Under a flat cover on the side of a robot's wrist, this spur gear drives a 40-tooth, module 2 gear on a parallel shaft 104 mm away, with up to 30 N m at 2,200 rpm in both directions. It sits on a 12 mm shaft with a 4 mm key, against the inner ring of a sealed 6201 ball bearing. The bearing lies flush with the face of a housing held by six M5 socket screws on a 60 mm circle; their heads stand 5 mm out of that face and must be driven with the gear already in place. Counted from the same face, the mating teeth lie between 6 and 19 mm, and the greased room is 23 mm deep and 69 mm in radius; 3,000 gears a year.

The centre distance settles the teeth: 2 × 104 / 2 − 40 = 64. The tip diameter is then 132 mm, 3 mm clear of the wall.

Tooth force is only 30 N m / 0.064 m = 470 N. Wear and noise matter more than strength, so the gear is hobbed from 16MnCr5 and case-hardened, and its flanks are ground afterwards.

A 22 mm hub, 6 mm high, carries the toothed disc 1 mm clear of the screw heads. The disc is 13 mm thick, as wide as the mating teeth. Six 11 mm holes on the 60 mm circle let a key reach the M5 screws, so shaft, gear and housing go in as one unit. The bore is 0.02 mm under the shaft's 12 mm for a press fit, with a keyway for the drive.

Where it meets the bearing, the hub is turned down to a collar 18 mm across and 1 mm high, and a 0.5 mm chamfer leaves this an end face of 17 mm. A sealed 6201 takes a shoulder of about 17 mm; the plain hub's end face would be 21 mm across, overhang the stationary seal by 2 mm all round, and could rub it.

The part in build123d (millimetres):

```python
"""Cross gear."""

import math
from typing import NamedTuple
from build123d import *

LEAD_SLOPE = 3
PITCH = {3: 0.5, 4: 0.7, 5: 0.8, 6: 1, 8: 1.25, 10: 1.5, 12: 1.75, 16: 2}


def interference(d):
    return max(0.02, round(d / 1000 + 0.001, 2))


def hub_bore(shaft):
    return shaft - interference(shaft)


def across_y(y, x=0, z=0, way=-1):
    return Plane((x, y, z), x_dir=(1, 0, 0), z_dir=(0, way, 0))


def across_z(z, x=0, y=0, way=1):
    return Plane((x, y, z), x_dir=(1, 0, 0), z_dir=(0, 0, way))


def polar(radius, angle):
    return radius * math.cos(math.radians(angle)), radius * math.sin(math.radians(angle))


def ring(count, circle, first=None):
    """Points of a bolt circle; the first lies half a step off the axis, or at that angle."""
    return tuple(polar(circle / 2, (180 / count if first is None else first) + 360 * k / count) for k in range(count))


def corners(width, height, u=0, v=0):
    return tuple((u + i * width / 2, v + j * height / 2) for i, j in ((1, 1), (-1, 1), (-1, -1), (1, -1)))


def outline(points):
    """A sketch through corners (u, v) or (u, v, radius)."""
    spots, marks = [Vector(p[0], p[1]) for p in points], []
    for k, point in enumerate(points):
        here, radius = spots[k], point[2] if len(point) > 2 else 0
        back, on = (spots[k - 1] - here).normalized(), (spots[(k + 1) % len(spots)] - here).normalized()
        half = math.radians(back.get_angle(on)) / 2
        marks.append([here + back * (radius / math.tan(half)), here + (back + on).normalized() * (radius / math.sin(half) - radius), here + on * (radius / math.tan(half))] if radius else [here])
    edges = []
    for mark, following in zip(marks, marks[1:] + marks[:1]):
        edges += [Edge.make_three_point_arc(*mark)] if len(mark) == 3 else []
        edges.append(Edge.make_line(mark[-1], following[0]))
    return Face(Wire(edges))


def oblong(width, height, radius=0, u=0, v=0):
    return outline([(*p, radius) for p in corners(width, height, u, v)])


class Holes(NamedTuple):
    """A pattern drilled into the plane `at`. A tapped hole's depth is that of its thread; sink: a counterbore's diameter and depth."""
    name: str
    at: Plane
    points: tuple
    d: float
    depth: float
    tapped: bool = False
    through: bool = False
    sink: tuple = ()
    reamed: bool = False

    @property
    def drill(self):
        return self.d - PITCH[self.d] if self.tapped else self.d

    @property
    def drilled(self):
        return self.depth + (2 * PITCH[self.d] if self.tapped and not self.through else 0)


class Seat(NamedTuple):
    """A face machined out to the diameter `face`, and bores (diameter, depth) below it; `opening` is the cored hole where they end."""
    name: str
    at: Plane
    face: float
    bores: tuple
    opening: float


class Turned(NamedTuple):
    """A turned piece along z: (diameter, z) corners of its outside and of its bore, both by rising z; grooves in the outside are (diameter, from, to)."""
    outside: tuple
    bore: tuple = ()
    grooves: tuple = ()


def steps(start, *lengths, edge=0.5):
    """Corners of a stepped round from z = start, by (diameter, z where it ends), with both ends chamfered; a negative edge opens a bore's mouths.
    Two more sizes give a length lead-in cones of that rise, at its start and at its end."""
    points = []
    for k, (d, end, *leads) in enumerate(lengths):
        for z, inward, rise, free in zip((start, end), (1, -1), leads or (0, 0), (k == 0, k == len(lengths) - 1)):
            cut, run = (math.copysign(rise, edge), LEAD_SLOPE * rise) if rise else (edge * free, abs(edge))
            points += [(d - 2 * cut, z), (d, z + inward * run)][::inward] if cut else [(d, z)]
        start = end
    return tuple(points)


def bored(start, *lengths):
    return steps(start, *lengths, edge=-0.5)


def pad(at, sketch, height, edge=0, taper=0, mode=Mode.ADD):
    """Extrudes a sketch from a plane; edge rounds both ends, or only the far one of a drafted pad."""
    sketch = sketch if sketch.normal_at().Z * height > 0 else -sketch
    solid = extrude(at * sketch, abs(height), mode=Mode.PRIVATE).solid()
    level = lambda shape: at.to_local_coords(shape.center()).Z / height
    if taper:
        solid = solid.draft([f for f in solid.faces() if 0.01 < level(f) < 0.99], Plane(at.origin, z_dir=at.z_dir * height), taper)
    if edge:
        solid = solid.fillet(edge, [e for e in solid.edges() if level(e) > 0.99 or level(e) < 0.01 and not taper])
    add(solid, mode=mode)


def pocket(at, sketch, height, edge=0, taper=0):
    pad(at, sketch, height, edge, taper, Mode.SUBTRACT)


def spin(at, profile, mode=Mode.ADD):
    """Revolves corners (radius, z) or (radius, z, fillet) about the plane's normal."""
    revolve(at * (Plane.XZ * outline(profile)), Axis(at.origin, at.z_dir), mode=mode)


def turn(piece):
    inside = piece.bore or ((0, piece.outside[0][1]), (0, piece.outside[-1][1]))
    spin(Plane.XY, [(d / 2, z) for d, z in (*piece.outside, *inside[::-1])])
    for d, start, end in piece.grooves:
        spin(Plane.XY, [(d / 2, start), (d, start), (d, end), (d / 2, end)], Mode.SUBTRACT)


def drill(*patterns):
    tools = []
    for holes in patterns:
        r, core = holes.d / 2, holes.drill / 2
        mouth = [(holes.sink[0] / 2, 0.5), (holes.sink[0] / 2, -holes.sink[1]), (r, -holes.sink[1])] if holes.sink else [(r, 0.5)]
        under = [(core, -holes.depth), (core, -holes.drilled)] if holes.drilled > holes.depth else []
        tip = holes.drilled + (0 if holes.through else core * math.tan(math.radians(31)))
        tool = Solid.revolve(Plane.XZ * outline([(0, 0.5), *mouth, (r, -holes.depth), *under, (0, -tip)]), 360, Axis.Z)
        tools += [holes.at.location * Pos(*p) * tool for p in holes.points]
    add(tools, mode=Mode.SUBTRACT)


BLIND_KEYWAY = 30  # as deep as a pinion's keyway can be broached
KEY = (4, 1.5)


def keyway_top(bore, key):
    return bore / 2 + key[1] + 0.3


def keyway(bore, key=KEY):
    return oblong(keyway_top(bore, key), key[0], 0, keyway_top(bore, key) / 2)


HEAD_SIDE = 52
LAY_X = 104
GEAR_FLOOR = 89
CROSS_NOSE = 50
LAY_FLANGE = (63, 6)
SIDE_GEAR_Y = GEAR_FLOOR - 3  # the face of both gears' bearing housings; the gear's z = 0 lies on it
TRUNNION_SEAT = Seat("trunnion bore", across_y(HEAD_SIDE, way=1), 86, ((CROSS_NOSE, 24),), 44)
CROSS_THREADS = Holes("cartridge screws", TRUNNION_SEAT.at, ring(6, 60), 5, 13, tapped=True)
LAY_THREADS = Holes("cartridge screws", across_y(SIDE_GEAR_Y - LAY_FLANGE[1], LAY_X, way=1), ring(4, 54), 4, 10, tapped=True)


class Spur(NamedTuple):
    module: float
    teeth: int
    start: float
    end: float

    @property
    def tip(self):
        return self.module * (self.teeth + 2)

    @property
    def root(self):
        return self.module * (self.teeth - 2.5)

    @property
    def nose(self):
        """The rise of a spline's pilot cone, which starts under the roots of its teeth."""
        return (self.tip - self.root) / 2 + 0.25


class Mitre(NamedTuple):
    """A straight mitre gear with its apex at the origin and its hub toward +z."""
    module: float
    teeth: int
    width: float
    bore: float
    back: float
    hub: float
    mounting: float

    @property
    def tip(self):
        return self.module * (self.teeth + 1)

    @property
    def cone(self):
        return self.module * self.teeth / math.sqrt(2)

    @property
    def toe(self):
        """The teeth's size at their inner end, as a share of that at the outer."""
        return 1 - self.width / self.cone


PRESSURE_ANGLE, BACKLASH = 20, 0.12
CROSS_TEETH, LAY_TEETH = Spur(2, 64, 6, 19), Spur(2, 40, 6, 19)
CROSS_ACCESS, LAY_ACCESS = (Holes("ways for the cartridge's screws", across_z(teeth.end), points, d, teeth.end - teeth.start, through=True)
                            for teeth, points, d in ((CROSS_TEETH, tuple(p[::-1] for p in CROSS_THREADS.points), 11), (LAY_TEETH, LAY_THREADS.points, 9)))
SMALL_MITRE = Mitre(2.5, 16, 8, 12, 27.5, 22, 35)
HUB_COLLAR = (18, 1)  # diameter and height; chamfered to a 17 mm face, it bears on the 6201's inner ring and clears its seal


def flank(module, teeth, count=5):
    """(radius, half the tooth's angle in degrees) up an involute flank, from root to tip."""
    pitch, involute = module * teeth / 2, lambda a: math.tan(a) - a
    base, root, tip = pitch * math.cos(math.radians(PRESSURE_ANGLE)), pitch - 1.25 * module, pitch + module
    half = (math.pi * module / 2 - BACKLASH) / 2 / pitch + involute(math.radians(PRESSURE_ANGLE))
    radii = [root + (tip - root) * k / (count - 1) for k in range(count)]
    return [(r, math.degrees(half - involute(math.acos(min(base / r, 1))))) for r in radii]


def tooth_gap(module, teeth):
    """The gap between two teeth, about the +x axis of a gear centred on the origin."""
    side = [Vector(polar(r, 180 / teeth - half)) for r, half in flank(module, teeth)]
    other, out = [Vector(p.X, -p.Y) for p in side], Vector(module, 0)
    rim = [side[-1], side[-1] + out, other[-1] + out, other[-1]]
    return Face(Wire([Edge.make_spline(side), *(Edge.make_line(a, b) for a, b in zip(rim, rim[1:])), Edge.make_spline(other[::-1]), Edge.make_line(other[0], side[0])]))


def cut_teeth(gear):
    """A tooth stands on +x."""
    gap = Solid.extrude(Pos(0, 0, gear.start) * tooth_gap(gear.module, gear.teeth), (0, 0, gear.end - gear.start))
    add([Rot(0, 0, (k + 0.5) * 360 / gear.teeth) * gap for k in range(gear.teeth)], mode=Mode.SUBTRACT)


def keyway_ends(blank, bore):
    along = [z for d, z in blank.bore if bore <= d <= bore + 1]
    return along[0], min(along[-1], along[0] + BLIND_KEYWAY)


def make_keyed_gear(blank, teeth, bore, *patterns, key=KEY):
    start, end = keyway_ends(blank, bore)
    with BuildPart() as gear:
        turn(blank)
        cut_teeth(teeth)
        pocket(across_z(start), keyway(bore, key), end - start)
        if patterns:
            drill(*patterns)
    return gear.part


def side_gear(teeth):
    bore = hub_bore(SMALL_MITRE.bore)
    return Turned(steps(0, HUB_COLLAR, (SMALL_MITRE.hub, teeth.start), (teeth.tip, teeth.end)), bored(0, (bore, teeth.end))), teeth, bore


result = make_keyed_gear(*side_gear(CROSS_TEETH), CROSS_ACCESS)
```
